Heights in mm from the lower thrust face of its axis.

- The part is the small gear of a compound gear in a servo's reduction train; a larger wheel is pressed on its lower end and drives it.
- It turns on a fixed, hardened 1.18 pin, between thrust faces at 0 and 6.1.
- Pressed wheel: its hub grips from 0.15 to 1.75, and its hole can be broached to any shape up to 3 across.
- It drives a 35-tooth wheel, module 0.3, 20°, shifted inward by 0.5 module, axis 6.6 away, teeth at 3.85 to 5.85.
- Torque 0.08 N m at stall, both ways; about 910 rpm; greased.
- The shop grinds no bore under 3 and needs 0.03 of play for a machined running fit.
- Yearly need: 20,000.

The centre distance leaves nine teeth for this gear, shifted outward by 0.5 module so that they are not undercut. At stall they carry 0.08 / 0.00135 = 59 N on a 2 mm face, so the pinion is 16MnCr5, turned, hobbed and case-hardened.

Torque has to come in from the pressed wheel without slipping. Over the lowest 1.7 mm the teeth are turned down from 3.54 to 2.9 mm. These stubs press into a matching hole, and the full teeth above form a shoulder that stops the wheel.

The bore can't be ground after hardening, so it is sized at 1.22 mm beforehand, 0.04 mm over the pin. The wheel's hole is 0.01 mm tighter than the stubs, and pressing it on can close the bore there by up to as much: at least 0.03 mm of play stays, which the running fit needs. With a bore of 1.21 mm it could fall to 0.02 mm. The wall under the roots is still 0.515 mm. A length of 5.9 mm gives 0.2 mm of end play, and the whole bore runs on the pin. Both bore ends and the stubs are chamfered for assembly.

The model, in build123d:

```python
"""Pinion 2. Its origin lies in its lower end, 0.05 above the lower thrust face."""

import functools
from math import acos, cos, pi, radians, sin, tan
from build123d import *

DRAFT = 0.6
PLAY = 0.05
MESH_2 = (9, 35, 0.5, 0.03)
MESH_3 = (9, 35, 0.5, 0.02)
MODULE = 0.3
PRESSURE_ANGLE, PINION_TIP = 20, 1.4  # pinions are shifted out, and topped so many modules above the pitch circle; wheels are shifted in
GEAR_PLAY = 0.04  # of each compound gear on its pin, before the wheel is pressed on, which can take 0.01 of it
GEAR_LEAD_IN = 0.15  # chamfers of the small pieces


def pinion(mesh):
    return mesh[0], mesh[2], PINION_TIP - mesh[2], mesh[3] / 2


def wheel(mesh):
    return mesh[1], -mesh[2], 1, mesh[3] / 2


def tip_d(teeth):
    count, shift, addendum, _ = teeth
    return MODULE * (count + 2 * shift + 2 * addendum)


def root_d(teeth):
    count, shift, *_ = teeth
    return MODULE * (count + 2 * shift - 2.5)


IDLER_PIN = (1.18, 10)
IDLER_BORE = IDLER_PIN[0] + GEAR_PLAY
IDLER_BOSS_Z = 18.6
GEAR_2 = dict(z=IDLER_BOSS_Z + PLAY, pinion=pinion(MESH_3), length=5.9, bore=IDLER_BORE,
              wheel=wheel(MESH_2), face=1, hub=4.8, recess=(3.5, 1.7), seat=(0.1, 1.6, 2.9))
UP = (Align.CENTER, Align.CENTER, Align.MIN)


def level(z):
    return Plane.XY.offset(z)


def taper_pin(x, y, z0, z1, d, draft=DRAFT, mode=Mode.ADD):
    """A drafted boss or hole: d across at z0, narrowing toward z1."""
    height = abs(z1 - z0)
    radii = (d / 2, d / 2 - height * tan(radians(draft)))
    with Locations((x, y, min(z0, z1))):
        Cone(*(radii if z1 > z0 else radii[::-1]), height, align=UP, mode=mode)


def half_section(*points):
    """The half section of a round piece, from (radius, z) points."""
    with BuildSketch(Plane.XZ) as section:
        Polygon(*points, align=None)
    return section.sketch


@functools.cache
def tooth_outline(teeth, grip=0):
    """Involute spur teeth (number, shift, addendum, thinning), one of them centred on +x."""
    count, shift, _, thinning = teeth
    alpha, pitch_r = radians(PRESSURE_ANGLE), MODULE * count / 2
    base_r, tip_r, root_r = pitch_r * cos(alpha), tip_d(teeth) / 2, root_d(teeth) / 2
    thickness = MODULE * (pi / 2 + 2 * shift * tan(alpha)) - thinning - grip

    def half_angle(r):
        roll = acos(min(base_r / r, 1))
        return thickness / (2 * pitch_r) + tan(alpha) - alpha - tan(roll) + roll

    start_r = base_r if base_r > root_r + 0.1 * MODULE else root_r
    with BuildSketch() as outline:
        with BuildLine():
            for k in range(count):
                def at(r, side):
                    angle = 2 * pi * k / count + side * half_angle(r)
                    return r * cos(angle), r * sin(angle)

                for side in (-1, 1):
                    ThreePointArc(*(at(r, side) for r in (start_r, (start_r + tip_r) / 2, tip_r)))
                    if start_r > root_r:
                        Line(at(root_r, side), at(start_r, side))
                ThreePointArc(at(tip_r, -1), at(tip_r, 0), at(tip_r, 1))
                gap = 2 * pi / count / half_angle(root_r)
                ThreePointArc(at(root_r, 1), at(root_r, gap / 2), at(root_r, gap - 1))
        make_face()
    return outline.sketch


def stub_span(gear):
    """From where to where the pinion is turned down to stub teeth: from the wheel's shoulder to the nearer end."""
    start, length, _ = gear["seat"]
    return (0, start + length) if start < gear["length"] / 2 else (start, gear["length"])


gear = GEAR_2

start, end = stub_span(gear)
with BuildPart() as part:
    extrude(tooth_outline(gear["pinion"]), amount=gear["length"])
    with BuildSketch(level(start)):
        Circle(tip_d(gear["pinion"]))
        Circle(gear["seat"][2] / 2, mode=Mode.SUBTRACT)
    extrude(amount=end - start, mode=Mode.SUBTRACT)
    Cylinder(gear["bore"] / 2, gear["length"], align=UP, mode=Mode.SUBTRACT)
    # Lead-ins of the stub teeth and the bore
    face_z, inner_z = (end, end - GEAR_LEAD_IN) if start else (0, GEAR_LEAD_IN)
    stub_r = gear["seat"][2] / 2
    revolve(half_section((stub_r - GEAR_LEAD_IN, face_z), (stub_r + GEAR_LEAD_IN, face_z), (stub_r + GEAR_LEAD_IN, 2 * inner_z - face_z)), Axis.Z, mode=Mode.SUBTRACT)
    for z0, z1 in ((0, GEAR_LEAD_IN), (gear["length"], gear["length"] - GEAR_LEAD_IN)):
        taper_pin(0, 0, z0, z1, gear["bore"] + GEAR_LEAD_IN, 45, Mode.SUBTRACT)

result = part.part
```
